The boom telescopes, and its inner tube needs a guide at the tail end, inside the outer tube. The outer tube is 60 mm square steel with a 3 mm wall, stands on its corner, and has a rolled-in weld seam that may lie on any of the four sides.

The guide travels 700 mm at 10 mm/s. At full stretch, head and payload lever it up into the tube's top corner with about 4 kN.

It sits between the drive nut's flange and a plug in the inner tube's end, with 40 mm of length free. The nut's 28 mm barrel passes through its middle. Four M5 screws on a 30 mm square run from flange to plug. Tube sizes vary by some tenths from one delivery to the next. Grit gets in and grease may run short. We need 25 a year.

Acetal runs on steel with little grease and can be trimmed with hand tools, which suits rolled tube. At 25 a year the block is milled; a mould would not pay.

The outer tube is 54 mm wide inside. The slider measures 53.4 mm, so it has 0.3 mm on each side, and is dressed to the tube as delivered. Its corners have a 6 mm radius to stay out of the tube's own corners.

A shallow hollow runs along the middle of each face, 1.5 mm deep and about 13 mm wide. The weld seam passes through it, whichever way round the tube was fitted.

The length is 40 mm. The 4 kN presses on two faces of the top corner, 2.8 kN on each. Over some 28 × 40 mm of flat that averages 2.5 MPa, which is low for acetal. A 28.2 mm bore clears the nut's barrel, and four 5.5 mm holes pass the screws.

CAD program (FreeCAD, mm):

```python
"""Tube slider."""

import math
import FreeCAD as App
import Part
from FreeCAD import Vector

CLEAR = {3: 3.4, 4: 4.5, 5: 5.5, 6: 6.6, 8: 9, 10: 11, 12: 13.5, 16: 16.5}  # ISO 273 clearance holes, but closer for M16
LEAD_IN = 0.5
TUBE_PLAY = 0.6  # play for square tube as it is rolled
OUTER = 60
TUBE_WALL = 3
SLIDER_L = 40
NUT_SCREWS = 30


def polar(r, angle):
    return r * math.cos(math.radians(angle)), r * math.sin(math.radians(angle))


def circle_of(pcd, count):
    return [polar(pcd / 2, 360 * k / count) for k in range(count)]


def grid(dx, dy):
    """The corners of a rectangle, or the two ends of a line."""
    return sorted({(i * dx / 2, j * dy / 2) for i in (-1, 1) for j in (-1, 1)})


def holes(shape, d, centres, start, end):
    return shape.cut([Part.makeCylinder(d / 2, end - start, Vector(x, y, start)) for x, y in centres])


def seats(shape, d, centres, mouth, end):
    """Reamed or bored holes, with a lead-in at the mouth."""
    shape = holes(shape, d, centres, mouth, end)
    return shape.cut([Part.makeCone(d / 2 + LEAD_IN, d / 2 - LEAD_IN, 2 * LEAD_IN, Vector(x, y, mouth)) for x, y in centres])


side = OUTER - 2 * TUBE_WALL - TUBE_PLAY  # dressed to the tube as it is delivered
part = Part.makeBox(side, side, SLIDER_L, Vector(-side / 2, -side / 2, 0))
part = part.makeFillet(6, [e for e in part.Edges if abs(e.CenterOfMass.z - SLIDER_L / 2) < 0.01])
part = holes(part, 30, circle_of(side + 27, 4), 0, SLIDER_L)  # clear of the tube's weld seam on any side
part = seats(part, 28.2, [(0, 0)], 0, SLIDER_L)
part = holes(part, CLEAR[5], grid(NUT_SCREWS, NUT_SCREWS), 0, SLIDER_L)

result = part
Part.show(result)
```
